Needed: the fixed right half of a light aeroplane's horizontal tail, 60 a year. It is bonded to a saddle on the tail cone. Distances are outboard from the saddle's face, and fore and aft from the spar's axis.

- Saddle section: chord 85 mm, 9.4 mm thick, leading edge 42 mm ahead of the spar.
- Spar: a 4 mm carbon tube with a 3 mm bore, reaching 138 mm into this part.
- Key: a 2 mm rod, 31 mm ahead, reaching 10 mm in.
- Elevator: hinge line 23 mm aft, in the lower skin, out to 174 mm. It hangs on a bonded tape 10 mm wide and 0.3 mm thick, and swings 20° each way.
- Air load: 5 N, up or down, centred about 100 mm out.
- Temperature: -10 °C to 60 °C in the sun; carbon hardly expands.
- Every gram here counts, since it sits far behind the centre of gravity.

Five newtons at 100 mm is 0.5 N m. The 4 mm tube could carry that alone at about 120 MPa, so the nylon need only hold the shape. I print a hollow shell in PA12 with 0.8 mm skins, 215 mm in span and tapering outward. The hollow ends 204 mm out, 2 mm short of the corner where the tip's leading edge turns sharply aft. Run on to that corner, it would leave a wall of only about 0.25 mm, too thin to print soundly; ended here, it leaves about 0.65 mm.

The spar's position keeps it where the section is thick. At its outer end there is still about 6.6 mm of depth, enough for the 4.3 mm bore and both skins. Three short ribs hold it, each only 12 mm wide. It is meant to be glued at the root one alone and to slide in the others, because the shell grows with heat and the carbon doesn't.

A solid block at the root takes the key. Behind, a 1 mm web closes the shell 0.3 mm ahead of the hinge line, and the lower skin is thickened under the tape's recess. The root end is open, so the powder runs out there before bonding.

The model, in FreeCAD:

```python
"""Tailplane right.

Drawn level, in the aeroplane's coordinates before the tail is tilted 1.5° nose down: x runs aft, with the spar's axis at 826; y runs outboard from the centre plane, with the saddle's face at 12; z runs up, with the section's middle at 6.5.
"""

import math
import FreeCAD as App
import Part
from FreeCAD import Vector

GLUE = 0.15
LOOSE = 0.3
TAPE_W = 10
TAPE_T = 0.3
HINGE_GAP = 0.3
ELEVATOR_SLOPE = 4  # of the skin under the tape
SKIN = 0.8
EDGE_T = 1
TAIL_Z, TAIL_ROOT, TAIL_SPAR_X, TAIL_SPAR_D, TAIL_SPAR_HALF = 6.5, 12, 826, 4, 150  # the spar is bonded in the cone and the root ribs only, and slides in the ribs beyond
TAIL_KEY_X = 795
TAIL_KEY = (2, 44)
TAIL_ROWS = [(0, 782, 869, 0.12), (22, 786, 869.5, 0.095), (205, 817, 873, 0.1), (218, 826, 873, 0.11), (224, 844, 873, 0.13), (227, 862, 873, 0.2)]
ELEVATOR_X = 849
ELEVATOR_HALF = 186
ELEVATOR_DROP = 2.4
X = Vector(1, 0, 0)
Y = Vector(0, 1, 0)
Z = Vector(0, 0, 1)


def pad(x, y, z, at=App.Placement()):
    """A block between two values on each axis."""
    block = Part.makeBox(x[1] - x[0], y[1] - y[0], z[1] - z[0], Vector(x[0], y[0], z[0]))
    return block.transformed(at.toMatrix())


def boss(d, a, b):
    """A round from point a to point b."""
    a, b = Vector(a), Vector(b)
    return Part.makeCylinder(d / 2, (b - a).Length, a, b - a)


def foil_heights(s, chord, thick, camber):
    """Height of the camber line and half thickness at the fraction s of the chord: a four-digit section with a blunt trailing edge."""
    half = 5 * thick * chord * (0.2969 * math.sqrt(s) - 0.126 * s - 0.3516 * s ** 2 + 0.2843 * s ** 3 - 0.1036 * s ** 4) + EDGE_T / 2 * s
    return camber * chord * (1 - ((s - 0.4) / (0.4 if s < 0.4 else 0.6)) ** 2), half


def spline(spots, first, last):
    """A cubic spline through the spots at the parameters 0, 1, 2..., with the given derivatives at its ends."""
    n = len(spots) - 1
    ways = [first] + [Vector() for k in range(1, n)] + [last]
    for _ in range(60):  # settles the inner derivatives, so that the curvature is continuous
        for k in range(1, n):
            ways[k] = ((spots[k + 1] - spots[k - 1]) * 3 - ways[k - 1] - ways[k + 1]) * 0.25
    third = 1 / 3
    poles = [spots[0], spots[0] + first * third]
    for k in range(1, n):
        poles.append((spots[k] - ways[k] * third) * 2 - (spots[k - 1] + ways[k - 1] * third))
    poles += [spots[n] - last * third, spots[n]]
    curve = Part.BSplineCurve()
    curve.buildFromPolesMultsKnots(poles, [4] + [1] * (n - 1) + [4], [float(k) for k in range(n + 1)], False, 3)
    return curve


def foil(y, x0, x1, thick, camber=0.0, z0=0.0, wall=0.0):
    """A section across Y; with a wall, the room inside it."""
    chord, last = x1 - x0, 1.0
    while wall and foil_heights(last, chord, thick, camber)[1] < wall + 0.3:
        last -= 0.002

    def spot(t, side):
        middle, half = foil_heights(last * t * t, chord, thick, camber)
        return Vector(x0 + chord * last * t * t, y, z0 + middle + side * half)

    curves = []
    for side in (1, -1):
        spots = [spot(0, side) + X * wall]
        for t in (k / 10 for k in range(1, 11)):
            along = spot(t, side) - spot(t - 0.001, side)
            along.normalize()
            spots.append(spot(t, side) + Vector(along.z, 0, -along.x) * (side * wall))
        first = Z * (spots[1].z - spots[0].z)
        final = (spots[-1] * 3 - spots[-2] * 4 + spots[-3]) * 0.5
        curves.append(spline(spots, first, final))
    upper, lower = curves
    return Part.Wire([upper.toShape(), Part.makeLine(upper.EndPoint, lower.EndPoint), lower.toShape()])


def surface_body(rows, wall=0.0, z0=0.0):
    return Part.makeLoft([foil(*row, z0=z0, wall=wall) for row in rows], True, True)


def tape_ledge(frame, span):
    """Thickens the skin under a hinge tape."""
    return pad((-TAPE_W / 2 - 1.5, TAPE_W / 2 + 1.5), span, (-TAPE_T / 2 - 1, 5), frame)


def tape_bed(frame, span):
    return pad((-TAPE_W / 2 - LOOSE, TAPE_W / 2 + LOOSE), span, (-TAPE_T / 2, 5), frame)


# a hinge's y axis is its line, and z points out of the taped skin
ELEVATOR = App.Placement(Vector(ELEVATOR_X, 0, TAIL_Z - ELEVATOR_DROP), App.Rotation(X, 180))
ELEVATOR_TAPE = ELEVATOR * App.Placement(Vector(), App.Rotation(Y, ELEVATOR_SLOPE))
ELEVATOR_BED = (-ELEVATOR_HALF, ELEVATOR_HALF)


def tailplane_room():
    room = surface_body([(5, 783, 869, 0.11), *TAIL_ROWS[1:3], (216, 824.7, 873, 0.108)], SKIN, TAIL_Z)  # ends 2 short of the corner where the tip's edge turns aft
    room = room.cut(pad((ELEVATOR_X - 1.3, 900), (0, 300), (-10, 30)))
    room = room.cut(tape_ledge(ELEVATOR_TAPE, (-300, 0)))
    room = room.cut(pad((TAIL_KEY_X - 15, TAIL_KEY_X + 3), (0, TAIL_KEY[1] / 2 + 2), (-10, 30)))
    for y in (TAIL_ROOT, 80, TAIL_SPAR_HALF - 4):  # ribs round the spar
        room = room.cut(pad((TAIL_SPAR_X - 6, TAIL_SPAR_X + 6), (y - 2, y + 2), (-10, 30)))
    return room


def make_tailplane_right():
    plane = surface_body(TAIL_ROWS, z0=TAIL_Z)
    plane = plane.common(pad((700, 900), (TAIL_ROOT, 300), (-10, 30)))
    plane = plane.cut(tailplane_room())
    plane = plane.cut(pad((-HINGE_GAP, 90), ELEVATOR_BED, (-20, 20), ELEVATOR))
    plane = plane.cut(tape_bed(ELEVATOR_TAPE, ELEVATOR_BED))
    plane = plane.cut(boss(TAIL_KEY[0] + 2 * GLUE, (TAIL_KEY_X, 0, TAIL_Z), (TAIL_KEY_X, TAIL_KEY[1] / 2 + 0.5, TAIL_Z)))
    plane = plane.cut(boss(TAIL_SPAR_D + 2 * GLUE, (TAIL_SPAR_X, 0, TAIL_Z), (TAIL_SPAR_X, TAIL_SPAR_HALF + 1, TAIL_Z)))
    return plane


result = make_tailplane_right()
Part.show(result)
```
